We need the member that joins a prosthetic shoulder to the plastic upper arm. Take the midpoint between the two shoulder screws as datum.

The shoulder link lies on its outer face with M4 screws at ±6.5 mm and 4 mm dowels at ±9.5 mm, 6.7 mm higher. The shoulder ring's tail lies 4 mm behind that face, and the member rests on it when the arm hangs. The upper arm has a channel 28.2 mm wide, whose floor bears on the member's outer face 11.2 mm further out than the link does. Two M4 screws come through that floor 61 and 99 mm below the datum, 1.5 mm to the front.

Worst moments are 45 N m fore and aft, and 34 N m sideways with the forearm turned out. It's worn against sweat. Build 24 a year.

The gap between link and ring sets the thickness at 4 mm, so the sideways moment decides the material. At 28 mm width the section modulus is 28 × 4² / 6 = 75 mm³, and 34 N m give 455 MPa, and about 640 MPa across the two shoulder screws' holes. That is over the yield of 7075 and of soft stainless. Hardened 420 carries it and stands sweat.

A laser-cut strip with two opposite 35° bends makes the 11.2 mm step. Both bends have a 6 mm inner radius, 1.5 times the thickness. The bar is 122 mm long as bent, which leaves 11 mm beyond the last screw.

The four screw holes are tapped M4 in the bar itself, so no nuts are needed inside the arm. The dowel holes are finished after bending and before hardening. Fore and aft the strip stands on edge, and 45 N m give only 86 MPa in its plain section.

CAD program (FreeCAD, mm):

```python
"""Upper arm bar.

The origin is the middle of its top end, on the inner face, 11.5 mm above the midpoint between the shoulder screws.
x runs down the arm, y to the back and z outward."""

import math

import FreeCAD as App
import Part
from FreeCAD import Vector

UPPER_ARM = 273
BOTH = (1, -1)
DOWEL_D = 4


def polar(r, degrees):
    """A vector in the xz plane, at an angle from x towards z."""
    return Vector(r * math.cos(math.radians(degrees)), 0, r * math.sin(math.radians(degrees)))


def line(a, b):
    return Part.LineSegment(a, b).toShape()


def arc(centre, r, start, end):
    points = [centre + polar(r, angle) for angle in (start, (start + end) / 2, end)]
    return Part.Arc(*points).toShape()


RING_TOP = 12
FOOT_LOW = 16
FOOT_SCREWS = [(s * 6.5, -34) for s in BOTH]
FOOT_DOWELS = [(s * 9.5, -27.3) for s in BOTH]  # they pass the arm's fore-and-aft moment to the bar, 190 MPa at 45 N m
BAR_TOP, BAR_KINK = -22.5, 35
BAR_WIDTH, BAR_T = 28, FOOT_LOW - RING_TOP
BAR_RUNS = (19.5, 14.5, 81)  # the straight lengths between the bends
INNER = 6
OUTER = INNER + BAR_T
SHELL_SCREWS = (178, 140)
BAR_HOLES = [(BAR_TOP - y, x, 4) for x, y in FOOT_SCREWS] + [(UPPER_ARM + BAR_TOP - z, -1.5, 4) for z in SHELL_SCREWS]
BAR_DOWEL_HOLES = [(BAR_TOP - y, x, DOWEL_D + 0.03) for x, y in FOOT_DOWELS]

# The centres of the two bends
first = Vector(BAR_RUNS[0], 0, OUTER)
second = first + polar(OUTER + INNER, BAR_KINK - 90) + polar(BAR_RUNS[1], BAR_KINK)

# The side view, along the underside and back along the top
low_start, low_end = Vector(0, 0, 0), second + Vector(BAR_RUNS[2], 0, INNER)
top_start, top_end = Vector(0, 0, BAR_T), second + Vector(BAR_RUNS[2], 0, OUTER)
profile = Part.Wire([
    line(low_start, first + polar(OUTER, -90)),
    arc(first, OUTER, -90, BAR_KINK - 90),
    line(first + polar(OUTER, BAR_KINK - 90), second + polar(INNER, BAR_KINK + 90)),
    arc(second, INNER, BAR_KINK + 90, 90),
    line(second + polar(INNER, 90), low_end),
    line(low_end, top_end),
    line(top_end, second + polar(OUTER, 90)),
    arc(second, OUTER, 90, BAR_KINK + 90),
    line(second + polar(OUTER, BAR_KINK + 90), first + polar(INNER, BAR_KINK - 90)),
    arc(first, INNER, BAR_KINK - 90, -90),
    line(first + polar(INNER, -90), top_start),
    line(top_start, low_start),
])
piece = Part.Face(profile).extrude(Vector(0, BAR_WIDTH, 0))
piece.translate(Vector(0, -BAR_WIDTH / 2, 0))

holes = BAR_HOLES + BAR_DOWEL_HOLES
piece = piece.cut([Part.makeCylinder(d / 2, top_end.z + 2, Vector(x, y, -1)) for x, y, d in holes])

result = piece
Part.show(result)
```
